End piece for a conveyor roller that turns on a fixed 15 mm axle. Datum: the end face of the roller's tube.

- Tube: steel, 50 mm outside, bored to 45.5 mm for a depth of 26 mm.
- Bearing 6002 (15 x 32 x 9), its outer face 26 mm out from the datum.
- On one roller in five a chain sprocket sits here, bore 36.1 mm, from 4 to 24 mm out, bonded on. It brings 34 N m and 1,110 N of chain pull. All five hubs shall be the same.
- Load on the bearing from the cargo: up to 1,260 N.
- Joined to the tube for good; must run true.
- Indoors, protected against rust; 1,000 a year.

Running true is what counts, so the bearing seat and the outside that carries the sprocket are turned in one chucking, from S235 bar that also welds well to the tube.

A plug 25 mm long presses into the tube with 0.03 mm of interference and centres the hub. A 50 mm collar, 4 mm thick, stops it at the tube's end, where it is welded. The collar also locates the sprocket.

Beyond it a 36.05 mm journal runs to 26 mm, with the bearing seated inside its end. That puts the chain's pull almost over the bearing instead of out on an overhang. The wall round the bearing is 2 mm. The sprocket's bond sees 34,000 / 18 = 1,890 N over 2,260 mm², under 1 MPa.

A 28 mm relief behind the bearing keeps its inner ring free, and a 22 mm bore clears the axle. Hub and tube are zinc plated together.

CAD program (FreeCAD, mm):

```python
"""Front hub."""

import FreeCAD as App
import Part
from FreeCAD import Vector

ROLLER_D = 50
FRONT_RAIL_X = -403
TUBE_X = (-372, 264)
HUB_PLUG, HUB_COLLAR, JOURNAL, HUB_BORE, HUB_END_GAPS, PRESS = 25, 4, 36, 22, (5, 14), 0.05
TUBE_SEAT, PLUG_PRESS = 45.5, 0.03  # the tube's ends are bored for the hubs
BEARING = (15, 32, 9)
BEARING_PRESS = 0.015
BEARING_RELIEF = (28, 2)


def barrel(d, z0, z1):
    return Part.makeCylinder(d / 2, z1 - z0, Vector(0, 0, z0))


def half_section(points):
    corners = [Vector(x, 0, z) for x, z in points]
    return Part.Face(Part.makePolygon(corners + corners[:1]))


FRONT_HUB_L = TUBE_X[0] - FRONT_RAIL_X - HUB_END_GAPS[0]
PLUG_D = TUBE_SEAT + PLUG_PRESS


def roller_hub(length):
    plug, collar, journal, seat = PLUG_D / 2, ROLLER_D / 2, (JOURNAL + PRESS) / 2, (BEARING[1] - BEARING_PRESS) / 2
    section = half_section([(0, -HUB_PLUG), (plug - 1, -HUB_PLUG), (plug, 1 - HUB_PLUG), (plug, 0), (collar, 0), (collar, HUB_COLLAR), (journal, HUB_COLLAR),
                            (journal, length - 1), (journal - 0.5, length), (seat + 0.5, length), (seat, length - 0.5), (seat, length - BEARING[2]), (0, length - BEARING[2])])
    hub = section.revolve(Vector(0, 0, 0), Vector(0, 0, 1), 360)
    hub = hub.cut(barrel(BEARING_RELIEF[0], length - BEARING[2] - BEARING_RELIEF[1], length))
    hub = hub.cut(barrel(HUB_BORE, -HUB_PLUG, length))
    return hub.removeSplitter()


result = roller_hub(FRONT_HUB_L)
Part.show(result)
```
